When the dust bin of a robot vacuum is set down from above, air must not leak between the chassis mouth and the bin's floor; this piece closes that joint. Both openings are 8 × 49 mm and lie in line, in flat parallel faces that end 2 mm apart. The flat land round the chassis mouth is at least 3.8 mm wide; round the bin's opening it narrows to 2.3 mm at the front. The bin comes and goes straight up, perhaps daily, while the seal stays glued to the chassis; it may push the bin up with no more than 2 N. Dust and grit pass through the middle. The yearly need is 30,000.

A gap of 2 mm with a push under 2 N calls for soft foam. A flat ring can be cut from sheet on a steel-rule die, which costs no mould and suits a part with straight edges.

I take 3 mm sheet, which the bin squeezes by a third. That leaves something to spare if the bin sits a little high. The opening matches the 8 × 49 mm mouth, so no edge stands in the dust.

The ring is 3 mm wide all round, inside the 3.8 mm land, and measures 14 × 55 mm outside. Its area is 14 × 55 − 8 × 49 = 378 mm². At 4 kPa, for soft polyurethane, it pushes with 1.5 N. At the front the bin's floor covers only 2.3 mm of the ring's width, which brings the push nearer to 1.4 N.

The outer corners have a 2 mm radius.

Foam this soft has open cells, and a squeeze of a third leaves them open, so a bare ring would let some air seep through its width; how much depends on the sheet. Its inner edge therefore gets a coat of flexible latex all round, about 0.1 mm thick, which wrinkles as the foam is squeezed and is too thin to use up the 0.6 N that is left for the push. The coat runs down to the glue and laps 1 mm onto the top face, where the bin's floor presses on it: the bin's opening is no smaller than the ring's and can sit about 0.2 mm to one side, which without the lap would bare a strip of uncoated foam to the suction. Once dry, the coat is dusted with talc, so that it doesn't stick to the bin.

The part in CadQuery (millimetres):

```python
"""Inlet seal."""

import cadquery as cq

FOAM_THICK, FOAM_WEB = 3, 3  # soft polyurethane, 4 kPa; the bin squeezes it to 2
THROAT_X = (-49.5, -41.5)
SLOT_HALF = 24.5


def pad(length, width, r):
    """Straight extrusion."""
    return cq.Workplane("XY").rect(length, width).extrude(FOAM_THICK).edges("|Z").fillet(r)


# The inner edge is coated with latex, 0.1 thick and not drawn, which laps 1 onto the top face: the foam's cells are open
length = THROAT_X[1] - THROAT_X[0]
result = pad(length + 2 * FOAM_WEB, 2 * (SLOT_HALF + FOAM_WEB), 2).cut(pad(length, 2 * SLOT_HALF, 0.5))
```
